The ends of a drone's landing skids need soft feet that also close the tube. The tube is 16 mm outside, with a 0.4 mm chamfer, and lies level. Leg fittings further along it reach 10.5 mm below its axis and must not touch flat ground. A hard landing presses each foot with 88 N, on concrete, gravel or wet grass, in sun and frost. Feet go on by hand at the end of assembly, must not drop off in flight, and should be replaceable in the field. That comes to 1,200 a year, with little money for tooling.

EPDM stands sun, frost and water, and a simple compression mould suits 1,200 a year. The foot is a round body, so it needs no clocking on the tube, and the mould parts along its axis round one core pin.

It holds by stretch alone: the bore is 15.4 mm on a 16 mm tube, over 24.5 mm of length. A flared mouth, 1.6 mm wider than the bore, lets it start by hand. The closed end is 4 mm thick and covers the tube's sawn edge. A 29 mm band in the middle touches the ground, with about 6.5 mm of rubber under the tube, and holds the leg fittings 4 mm clear. Either side of the band are 1.5 mm grooves and 25 mm ends, with 1.5 mm radii on the outer edges.

The model, in FreeCAD:

```python
"""Foot."""

import FreeCAD as App
import Part
from FreeCAD import Vector

SKID_D = 16
FOOT_D, FOOT_L, FOOT_END_D, FOOT_BAND, FOOT_GROOVE, FOOT_CAP, FOOT_GRIP = 29, 30, 25, (8.5, 22), (23, 1.5), 4, 0.6

(z0, z1), (groove_d, groove) = FOOT_BAND, FOOT_GROOVE
bore, end, band, neck = (SKID_D - FOOT_GRIP) / 2, FOOT_END_D / 2, FOOT_D / 2, groove_d / 2

points = [(0, 0), (end, 0), (end, z0 - groove), (neck, z0 - groove), (neck, z0), (band, z0), (band, z1), (neck, z1),
          (neck, z1 + groove), (end, z1 + groove), (end, FOOT_L), (bore + 0.8, FOOT_L), (bore, FOOT_L - 1.5), (bore, FOOT_CAP),
          (0, FOOT_CAP), (0, 0)]
profile = Part.Face(Part.makePolygon([Vector(x, 0, z) for x, z in points]))
p = profile.revolve(Vector(0, 0, 0), Vector(0, 0, 1), 360)

rims = [e for e in p.Edges if isinstance(e.Curve, Part.Circle)
        and (e.Curve.Radius > band - 0.1 or e.Curve.Radius > end - 0.1 and not 1 < e.CenterOfMass.z < FOOT_L - 1)]
p = p.makeFillet(1.5, rims)

result = p
Part.show(result)
```
